A test spindle runs in two matched angular contact bearings, 25 × 47 × 12 mm, in a housing bored to 47 mm. Design the still ring that keeps their outer rings apart.

With the top face of the lower bearing as zero, the upper bearing's underside is at 35 mm. Inside your ring turns another one, 31 mm in outside diameter, which sets the inner rings apart. The bearings' light preload is right only if the two lengths agree to within a few micrometres.

A cap presses the whole outer stack together with up to 8 kN. The ring must slide into the housing by hand, and the bearings are sealed and greased for life. We build two spindles a year.

Length is what matters here, and it matters only against the inner ring. So this ring is turned from C45 tube, parted off, and ground to 35 mm in one set-up with its partner. Any error in that setting is then the same in both and leaves the preload alone.

The outside is 46.7 mm, 0.15 mm clear all round in the 47 mm bore. The ring drops in by hand, and only its end faces locate anything.

The bore is 40 mm, which leaves 4.5 mm to the ring that turns inside. The wall is then 3.35 mm, with an area of 456 mm². Under 8 kN that gives 18 N/mm² and a shortening of 8,000 × 35 / (456 × 210,000) = 3 µm. That stays within the few micrometres that the preload allows.

The part in build123d (millimetres):

```python
"""Outer spacer."""

from build123d import *

SPINDLE_BEARING = (25, 47, 12)
HOUSING_TOP = 782
LOWER_BEARING_Z = 723
SPACER_LENGTH = HOUSING_TOP - LOWER_BEARING_Z - 2 * SPINDLE_BEARING[2]


def spin(*points, spot=Location()):
    """Revolves an outline of (diameter, z) points about the z axis."""
    with BuildSketch(Plane(spot * Location(Plane.XZ))) as outline:
        Polygon(*[(d / 2, z) for d, z in points], align=None)
    revolve(outline.sketch, Axis(spot.position, Plane(spot).z_dir))


outside = SPINDLE_BEARING[1] - 0.3
inside = SPINDLE_BEARING[1] - 7
length = SPACER_LENGTH

with BuildPart() as part:
    spin((inside, 0), (outside, 0), (outside, length), (inside, length))

result = part.part
```
